Keep splashes out of the joint where a hollow trunk arm meets a hip drive. There are two such joints in each exoskeleton, so 400 a year.

Take the centre of the joint as datum. Both ends are full ovals, 37 mm wide and 28 mm thick outside. Each has a flat land reaching 4 mm in from its skin, and the lands stand 2 mm apart once the arm is home. The drive's land lies in a pocket of the same oval form, 34.8 × 25.8 mm.

A flat metal tongue, 25 × 6.35 mm, passes through the centre and carries all the load. The arm slides on along it by hand, so the seal mustn't push back hard. No cable passes here.

The lands are printed faces that won't be quite flat or parallel, so the seal has to be soft. Closed-cell foam 3 mm thick, squeezed to the 2 mm gap, gives up a third of its height. That takes up the unevenness and still lets the arm go home by hand.

The outline is the pocket's oval less 0.2 mm all round, 34.4 × 25.4 mm, so it drops in without buckling. The slot is 24.6 × 5.95 mm, 0.4 mm under the tongue each way, and hugs it. Water that gets past the rim therefore can't follow the metal inward.

It is laser-cut from sheet, which needs no die, and is bonded to the arm so that it stays put when the joint is opened.

The model, in CadQuery:

```python
"""Arm gasket."""

import math
import cadquery as cq

REBATE_PLAY = 0.2
MOUTH_LIP = 1.1
MOUTH_GASKET_T = 3
MOUTH_GRIP = 0.4
ARM_SECTIONS = [(37, 28, 2.6), (38.5, 28, 2.6), (40, 28, 2.6), (42, 28, 2.6), (43, 28, 2.5), (43, 29, 2.4), (41, 30, 2.3), (38, 32, 2.1), (35, 33.5, 2), (34, 34, 2), (34, 34, 2)]  # width, thickness, fullness
CHASSIS_T = 6.35
ARM_TONGUE_W = 25
ARM_MOUTH = ARM_SECTIONS[0]


def section(width, height, fullness=2):
    """An oval outline: 2 is an ellipse, 3 is fuller."""
    swell = lambda v: math.copysign(abs(v) ** (2 / fullness), v)
    turns = [math.atan2(math.copysign(abs(math.sin(t)) ** (fullness / 2), math.sin(t)), math.copysign(abs(math.cos(t)) ** (fullness / 2), math.cos(t))) for t in (math.radians(18 * k - 90) for k in range(20))]
    points = [cq.Vector(width / 2 * swell(math.cos(t)), height / 2 * swell(math.sin(t)), 0) for t in turns]
    return cq.Edge.makeSpline(points, periodic=True, parameters=list(range(21)))


def mouth_outline(mouth, inside):
    """A frame's oval at its seam, so far inside its skin, as twelve arcs."""
    width, thickness, fullness = mouth
    edge = section(width - 2 * inside, thickness - 2 * inside, fullness)
    points = [edge.positionAt(k / 24) for k in range(24)]
    outline = cq.Workplane("XY").moveTo(points[0].x, points[0].y)
    for k in range(12):
        outline = outline.threePointArc(points[2 * k + 1], points[(2 * k + 2) % 24])
    return outline.close()


mouth = ARM_MOUTH
tongue_w = ARM_TONGUE_W

tongue = cq.Workplane("XY").box(
    tongue_w - MOUTH_GRIP, CHASSIS_T - MOUTH_GRIP, MOUTH_GASKET_T, centered=(True, True, False)
)
gasket = mouth_outline(mouth, MOUTH_LIP + REBATE_PLAY).extrude(MOUTH_GASKET_T).cut(tongue)

result = gasket
```
